A child flicks a toy robot's nose, a toothed wheel, and it should spin freely. Your piece holds it to the neck and must itself stay still.

Measure from the neck's front face, on the axis. Inward there is a 4 mm hole, 6.7 mm deep, which then widens to 5.2 mm for another 8 mm. Outward comes the wheel. It has a 5.4 mm bore, and its hub ends 1.6 mm from the neck. An outward-facing seat lies at 8 mm, in a 6.8 mm recess that ends at 10 mm. Keep within that recess. The 4 mm hole and the 5.4 mm bore are measured at their narrow ends, 6.7 mm inward and at the seat. From there both widen toward the neck's face, by 0.6° a side.

Loads are only a finger's flick and pull. Both joints go together and come apart by hand, many times, without grease. Quantity: 60,000 a year.

Two snap joints back to back, used often and dry, call for acetal. It is injection moulded with slides for the barbs.

A flange 28 mm wide and 1.5 mm thick rests on the neck and leaves 0.1 mm under the wheel's hub.

The outer post is 5.2 mm thick, loose by 0.2 mm in the bore so that the nose spins. Its barbs catch at 8.1 mm, and its tip ends at 9.8 mm, inside the recess.

The inner stem does the opposite. At 4.04 mm it is a light press in the 4 mm hole, so friction should keep the pivot still. Its barbs, 4.6 mm across, spring out behind the ledge at 6.7 mm with 0.3 mm a side to spare.

Both taper as their holes do, which keeps each fit even along its length. Both are slit 7.4 mm deep to a round root, so the prongs bend over most of their length. All barbs have a 30° back ramp, and a firm pull frees them.

CAD program (OpenSCAD, mm):

```openscad
// Nose pivot.

$fn = 192;

eps = 0.01;

CELL = 10;  // wider than any post, for the cuts that shape the barbs and the slits
FIT_DRAFT = 0.6;
GRIP = 0.02;
// the posts spring back behind their holes, and a ramp lets them go when they are pulled
BARB = 0.3;
BARB_RETURN = 30;
BARB_LAND = 0.15;
EDGE = 0.4;
GEAR_GAP = 3;
BORE = 5.4;
SEAT_H = 5;
POST = 5.2;
POST_TIP = 1.7;
SPLIT = 1.3;
SPLIT_L = 7.4;
FLANGE = 28;
FLANGE_T = 1.5;
END_PLAY = 0.1;
NOSE_STEM = 4;
NOSE_CLICK = 6.7;
GEAR_CATCH = GEAR_GAP + SEAT_H + END_PLAY;

// A solid of revolution about z through [radius, z] points.
module turned(points) {
    rotate_extrude() polygon(points);
}

function lean(height, draft = FIT_DRAFT) = height * tan(draft);

// The length over which a barb's back rises so far.
function ramp(rise, slope = BARB_RETURN) = rise / tan(slope);

// A post on z = 0 with the draft of its hole, slit down to a round root,
// whose two barbs lie against the end of a hole at the height catch.
module split_post(diameter, hole, catch) {
    r = diameter / 2;
    crest = catch + ramp(BARB);
    top = catch + POST_TIP;
    root = SPLIT / 2 - 0.1;

    difference() {
        union() {
            intersection() {
                turned([
                    [0, catch - ramp(BARB)],
                    [hole / 2 - BARB, catch - ramp(BARB)],
                    [hole / 2 + BARB, crest],
                    [hole / 2 + BARB, crest + BARB_LAND],
                    [r - 0.3, top],
                    [0, top]
                ]);
                translate([-CELL / 2, -0.3 * hole, 0])
                    cube([CELL, 0.6 * hole, top + eps]);
            }
            turned([
                [0, 0],
                [r + lean(catch), 0],
                [r, catch],
                [r - 0.2, top],
                [0, top]
            ]);
        }
        rotate([90, 0, 0])
            linear_extrude(height = 2 * CELL, center = true)
                polygon(concat(
                    [for (a = [180:5:360])
                        [root * cos(a), top - SPLIT_L + root + root * sin(a)]],
                    [
                        [SPLIT / 2, top],
                        [SPLIT / 2, top + eps],
                        [-SPLIT / 2, top + eps],
                        [-SPLIT / 2, top]
                    ]
                ));
    }
}

module flange(thickness) {
    turned([
        [0, 0],
        [FLANGE / 2, 0],
        [FLANGE / 2, thickness - EDGE],
        [FLANGE / 2 - EDGE, thickness],
        [0, thickness]
    ]);
}

module gear_post() {
    split_post(POST, BORE, GEAR_CATCH);
}

module nose_pivot() {
    union() {
        flange(FLANGE_T);
        gear_post();
        rotate([180, 0, 0])
            split_post(NOSE_STEM + 2 * GRIP, NOSE_STEM, NOSE_CLICK);
    }
}

nose_pivot();
```
